- Grips a toothed belt against a flat pad, at three places in each machine.
- Belt: 2GT, 2 mm pitch, 6 mm wide, corded polyurethane. The band is 0.8 mm thick and its teeth are 0.75 mm high. Its smooth back lies on the pad.
- Pad: aluminium, 16 mm along the belt and 14 mm across, with two M2.5 threads 9.2 mm apart, one on each side of the belt.
- Pull: up to 90 N along the belt, in both directions, at every transfer.
- The belt must not creep, and its cords must not be crushed by a firm hand on the screws.
- Room: 10 mm from the pad at the screws, heads included, but only 4.7 mm at the clamp's ends, since a pulley comes close to one of them at full reach.
- Cleanroom; 180 a year.

Friction alone would let a belt creep under a reversing pull, so the clamp holds it by the teeth. Its face has grooves at 2 mm pitch, 1.1 mm wide and 0.8 mm deep: seven whole ones and a half at each end. Seven teeth share 90 N, about 13 N each. The grooves' lips are bevelled by 0.2 mm for the rounded roots of the teeth.

Two lands beside the belt protect the cords. The channel between them is 0.7 mm deep for a 0.8 mm band, so the lands meet the pad when the belt is squeezed by 0.1 mm, however hard the screws are turned.

The piece is 3.2 mm thick, which leaves 1.7 mm over the grooves. At that thickness 304 is a better choice than aluminium. Lands, channel and grooves are milled in one set-up, so their depths agree.

The part in CadQuery (millimetres):

```python
"""Belt clamp. Stands on two lands beside the belt; the grooves' lips are bevelled for the roots of 2GT teeth."""

import cadquery as cq

BELT_PITCH = 2
BELT_W = 6
BELT_T = 0.8

CLAMP_L, CLAMP_W, CLAMP_T, CLAMP_PITCH, CLAMP_TEETH = 16, 14, 3.2, 9.2, 9
CLAMP_CHANNEL, CLAMP_LAND = 9, BELT_T - 0.1  # the lands close on metal when the belt's back is squeezed by 0.1
CLAMP_GROOVE_W, CLAMP_GROOVE, CLAMP_LIP = 1.1, 0.8, 0.2


def grooves(width, depth, taper=0):
    """A row of slots across the belt, up from the channel's roof."""
    return (
        cq.Workplane("XY")
        .workplane(offset=CLAMP_LAND)
        .rarray(BELT_PITCH, 1, CLAMP_TEETH, 1)
        .slot2D(BELT_W + width, width, 90)
        .extrude(depth, taper=taper)
    )


channel = cq.Workplane("XY").box(CLAMP_L, CLAMP_CHANNEL, CLAMP_LAND, centered=(True, True, False))
bores = (
    cq.Workplane("XY")
    .rarray(1, CLAMP_PITCH, 1, 2)
    .circle(2.7 / 2)
    .extrude(CLAMP_T)
)

clamp = (
    cq.Workplane("XY")
    .box(CLAMP_L, CLAMP_W, CLAMP_T, centered=(True, True, False))
    .cut(channel)
    .cut(grooves(CLAMP_GROOVE_W, CLAMP_GROOVE))
    .cut(grooves(CLAMP_GROOVE_W + 2 * CLAMP_LIP, CLAMP_LIP, taper=45))
    .cut(bores)
)

result = clamp
```
